An indoor robot of 25 kg, payload included, runs on two endless tracks. Design the track.

- Drive wheel: 31 gaps of the T10 timing profile, 3 mm deep, outside diameter 96.8 mm, 30 mm wide. Round its middle runs a V groove, 6.4 mm wide at the top, 3.6 at the floor, 4 deep.
- Idler: 96.8 mm diameter, 205 mm from the drive wheel, with a waist 18 mm wide and 4 deep.
- Two road wheels: 38 mm diameter, same waist, 21 mm either side of the middle and 30.4 mm below the end axes.
- Pitch length 720 mm; pitch radius on the end wheels 49.34 mm.
- Plates of 45 mm end radius stand inside the loop, 18.5 mm either side of its middle.
- Tension 50 N, plus a drive pull of 34 N at peak. Each road wheel presses with about 61 N.
- It must grip vinyl, wood and carpet, and turn on the spot without coming off.
- 600 a year.

Grip asks for soft rubber, while a constant pitch asks for something that doesn't stretch. So natural rubber is moulded round a bought aramid cord sleeve, 0.6 mm thick, which lies on the pitch line.

The band is 43 mm wide and 2.6 mm thick. Outside it has 72 cross ribs, 2.5 mm high. Inside are 72 teeth, also 2.5 mm high, which leaves 0.5 mm to the floor of the wheel's gaps. They are only 17 mm wide: they run in the 18 mm waists of idler and road wheels, whose rims guide their ends, and they stay clear of the plates.

A V ridge, 3.5 mm high and narrowing from 6 to 3.6 mm, runs in the drive wheel's groove and takes the side force of a turn there.

The toothed mandrel must hold the cord at its radius while rubber is pressed in. Its noses leave 1 mm grooves between the teeth, down to the cord. The rubber gets through the gaps between the cord's turns; the program draws them as one window at each tooth, which is not to be cut in the sleeve.

The part in CadQuery (millimetres):

```python
"""Track. Natural rubber round the cord."""

import math
import cadquery as cq

PITCH = 10
TRACK_TEETH = 72
WHEEL_TEETH = 31
PITCH_R = WHEEL_TEETH * PITCH / (2 * math.pi)
WHEELBASE = (TRACK_TEETH - WHEEL_TEETH) * PITCH / 2
WHEEL_R = 48.4
TRACK_R = 53.5
TRACK_W = 43
RIB_H, RIB_ROOT, RIB_TIP_R = 2.5, 5.6, 0.5
TOOTH_H, TOOTH_ROOT, TOOTH_FLANK, TOOTH_W = 2.5, 5.3, 20, 17  # a flat lane lies on each side of the teeth
CORD_T, CORD_MESH = 0.6, 4  # on the pitch line
NOSE_W, NOSE_APART = 1, 7  # grooves between the teeth, left by the mandrel's noses that carry the cord
RIDGE_H, RIDGE_ROOT, RIDGE_TIP = 3.5, 6, 3.6  # V guide inside the track
ROAD_Y = 21
ROAD_DROP = 1
ROAD_D = 38
ROAD_BELOW = WHEEL_R + ROAD_DROP - ROAD_D / 2
AXLE_Y = WHEELBASE / 2


def track_legs(r):
    """The loop at radius r round the end wheels, from the top of the idler: each straight, with the radius and the angle of the bend after it."""
    smaller, apart = WHEEL_R - ROAD_D / 2, math.hypot(AXLE_Y - ROAD_Y, ROAD_BELOW)
    slope = math.degrees(math.asin(ROAD_BELOW / apart) - math.asin(smaller / apart))
    run = math.sqrt(apart ** 2 - smaller ** 2)
    return [(WHEELBASE, r, 180 - slope), (run, r - smaller, slope), (2 * ROAD_Y, r - smaller, slope), (run, r, 180 - slope)]


def leg_end(run, radius, wrap):
    """The step along a straight and then round its bend by the angle wrap."""
    return cq.Location((run, -radius, 0), (0, 0, 1), -wrap) * cq.Location((0, radius, 0))


def track_loop(r):
    loop, place = cq.Workplane("XY").moveTo(-AXLE_Y, r), cq.Location((-AXLE_Y, r, 0))
    for run, radius, angle in track_legs(r):
        start, middle, end = [(place * leg_end(run, radius, wrap)).toTuple()[0][:2] for wrap in (0, angle / 2, angle)]
        loop = loop.lineTo(*start).threePointArc(middle, end)
        place = place * leg_end(run, radius, angle)
    return loop.close()


def track_station(s, r):
    """The place at radius r after s mm of pitch line from the middle of the upper run, with y pointing outward."""
    place, s = cq.Location((-AXLE_Y, PITCH_R, 0)), (s + AXLE_Y) % (TRACK_TEETH * PITCH)
    for run, radius, angle in track_legs(PITCH_R):
        wrap = min(math.degrees(max(s - run, 0) / radius), angle)
        place = place * leg_end(min(s, run), radius, wrap)
        s = max(s - run - math.radians(angle) * radius, 0)
    return place * cq.Location((0, r - PITCH_R, 0))


def round_track(body, r, first=0):
    """A copy of the body at each pitch of the track, at radius r."""
    shape = body.val()
    return (
        cq.Workplane("XY")
        .pushPoints([track_station((k + first) * PITCH, r) for k in range(TRACK_TEETH)])
        .eachpoint(lambda place: shape.moved(place))
    )


def track_band(inner, outer):
    return (
        track_loop(outer).extrude(TRACK_W)
        .cut(track_loop(inner).extrude(TRACK_W))
        .translate((0, 0, -TRACK_W / 2))
    )


def lug(root, height, width):
    """A rib or tooth, standing on y = 0 and sunk 1 into the band."""
    lean = math.tan(math.radians(TOOTH_FLANK))
    return (
        cq.Workplane("XY", origin=(0, 0, -width / 2))
        .polyline([(-root / 2 - lean, -1), (root / 2 + lean, -1), (root / 2 - height * lean, height), (height * lean - root / 2, height)])
        .close()
        .extrude(width)
        .edges("|Z and >Y")
        .fillet(RIB_TIP_R)
    )


def make_track_cord():
    """The turns of the tension cord are drawn as one layer, and the gaps that the rubber flows through as a window at each tooth"""
    window = cq.Workplane("XY").box(CORD_MESH, 3 * CORD_T, CORD_MESH)
    return track_band(PITCH_R - CORD_T / 2, PITCH_R + CORD_T / 2).cut(round_track(window, PITCH_R))


cord, back = make_track_cord(), TRACK_R - RIB_H
rib = lug(RIB_ROOT, RIB_H, TRACK_W)
tooth = lug(TOOTH_ROOT, TOOTH_H, TOOTH_W).rotate((0, 0, 0), (0, 0, 1), 180)
ridge = (
    cq.Workplane("YZ", origin=(-AXLE_Y, 0, 0))
    .polyline([(WHEEL_R - RIDGE_H, -RIDGE_TIP / 2), (WHEEL_R, -RIDGE_ROOT / 2), (WHEEL_R + 1, -RIDGE_ROOT / 2),
               (WHEEL_R + 1, RIDGE_ROOT / 2), (WHEEL_R, RIDGE_ROOT / 2), (WHEEL_R - RIDGE_H, RIDGE_TIP / 2)])
    .close()
    .sweep(track_loop(WHEEL_R), transition="transformed")
)
noses = (
    cq.Workplane("XY")
    .pushPoints([(0, -TOOTH_H / 2, s * (NOSE_APART + TRACK_W) / 2) for s in (1, -1)])
    .box(NOSE_W, TOOTH_H, TRACK_W)
)

result = (
    track_band(WHEEL_R, back)
    .union(round_track(rib, back))
    .union(round_track(tooth, WHEEL_R))
    .union(ridge)
    .cut(round_track(noses, PITCH_R, first=0.5))
    .cut(cord)
)
```
